Between the shoulder and elbow drives of a small robot arm runs a straight member that also hides the wires. The drives' end faces are 129 mm apart on one axis.

- Shoulder end: a socket 80 mm in bore and 10.5 mm deep, with twelve radial M4 screws 4.65 mm inside its face; their tips reach to 33.65 mm from the axis.
- Elbow end: a socket 66 mm in bore and 8 mm deep, with eight radial M3 screws 3.4 mm inside; their tips reach to 28.15 mm.

The screws of each socket are evenly spaced, and a dot on its outside marks the middle between two of them. Both dots lie on one line along the tube.

A rubber ring covers each seam. It needs a seat 1.5 mm wide beside the face, 87.6 and 72.6 mm across, with a shoulder flush with the drives' 90 and 75 mm. The worst bending or twisting moment is 85 Nm, in an emergency stop. Four thin wires pass through. The surface is wiped daily, and 3,000 are made a year.

Every surface is round about one axis, so I turn it from 6061-T6 and only drill and tap the radial holes. A casting would need the same turning at both ends.

Each end is a spigot with 0.04 mm of play in its socket. The screws enter the large spigot by 6.3 mm and the small one by 4.8 mm, so both walls are 7 mm and tapped right through. The small spigot's 66 mm outside and 52 mm bore simply continue as the tube. At the shoulder end the bore opens to 66 mm, which saves metal inside the wider spigot.

Cones lead from the tube to the 90 and 75 mm shoulders, behind the rings' seats.

Strength is ample: 85,000 × 33 / 572,500 = 5 MPa in the plain tube, and under 20 MPa even if the threaded holes triple it. The wall could be thinner between the ends, but one straight bore is simple to turn and keeps the tube stiff.

CAD program (CadQuery, mm):

```python
"""Upper tube. z = 0 is the shoulder drive's end face, and z runs toward the elbow drive."""

import cadquery as cq

UPPER_ARM = 243.55
UPPER_OFFSET = 119.85
BAND = 1.2
NOSE = 1.5
PLAY = 0.04
LEAD = 0.5
MARK_D, MARK_DEPTH, MARK_Z = 1.5, 0.3, 2.5  # the dots by which spigot and collar are lined up


class Size:
    """One drive size."""

    def __init__(self, r, port, collar, spigot_r, screw, screws):
        self.r = r
        self.port = port
        self.collar = collar
        self.spigot_r = spigot_r
        self.screw = screw
        self.screws = screws
        self.band_r = r - BAND
        self.screw_z = collar / 2 - 0.1
        self.screw_angles = [(k + 0.5) * 360 / screws for k in range(screws)]


SIZE2 = Size(r=45, port=UPPER_OFFSET - 58, collar=9.5, spigot_r=40, screw=4, screws=12)
SIZE1 = Size(r=37.5, port=52.7, collar=7, spigot_r=33, screw=3, screws=8)
SPIGOT_WALL = 7
UPPER_BORE_R = 26

TUBE_LENGTH = UPPER_ARM - SIZE2.port - SIZE1.port
TUBE_R = 33
LOW_FLARE, HIGH_FLARE = 15, 8
TUBE_LAND = 1.5


def end_outline(s, flare):
    """The outside of one end as (r, z) corners, from the spigot's tip to the foot of the flare."""
    r = s.spigot_r - PLAY / 2
    return [
        (r - LEAD, -s.collar),
        (r, LEAD - s.collar),
        (r, 0),
        (s.band_r, 0),
        (s.band_r, NOSE),
        (s.r, NOSE),
        (s.r, NOSE + TUBE_LAND),
        (TUBE_R, flare),
    ]


def tap_spigot(body, s, screw_z, mark_z, depth):
    """Cut the radial screw holes of a connection and its mark."""
    screw = (
        cq.Workplane("YZ", origin=(s.spigot_r - depth, 0, screw_z))
        .circle(s.screw / 2)
        .extrude(depth)
    )
    for a in s.screw_angles:
        body = body.cut(screw.rotate((0, 0, 0), (0, 0, 1), a))
    mark = (
        cq.Workplane("YZ", origin=(s.spigot_r - MARK_DEPTH, 0, mark_z))
        .circle(MARK_D / 2)
        .extrude(MARK_DEPTH)
    )
    return body.cut(mark)


first, last = -SIZE2.collar, TUBE_LENGTH + SIZE1.collar
mouth_r = SIZE2.spigot_r - SPIGOT_WALL

outside = end_outline(SIZE2, LOW_FLARE) + [
    (r, TUBE_LENGTH - z) for r, z in reversed(end_outline(SIZE1, HIGH_FLARE))
]
inside = [
    (mouth_r, first),
    (mouth_r, 6),
    (UPPER_BORE_R, 12),
    (UPPER_BORE_R, last - LEAD),
    (UPPER_BORE_R + LEAD, last),
]

flare_feet = (LOW_FLARE, TUBE_LENGTH - HIGH_FLARE)

tube = (
    cq.Workplane("XZ")
    .polyline(outside + inside[::-1])
    .close()
    .revolve(360, (0, 0), (0, 1))
    .edges("%CIRCLE")
    .filter(lambda e: any(abs(e.Center().z - z) < 0.01 for z in flare_feet))
    .fillet(3)
)
tube = tap_spigot(tube, SIZE2, -SIZE2.screw_z, -MARK_Z, SPIGOT_WALL + 1)
tube = tap_spigot(tube, SIZE1, TUBE_LENGTH + SIZE1.screw_z, TUBE_LENGTH + MARK_Z, SPIGOT_WALL + 1)

result = tube
```
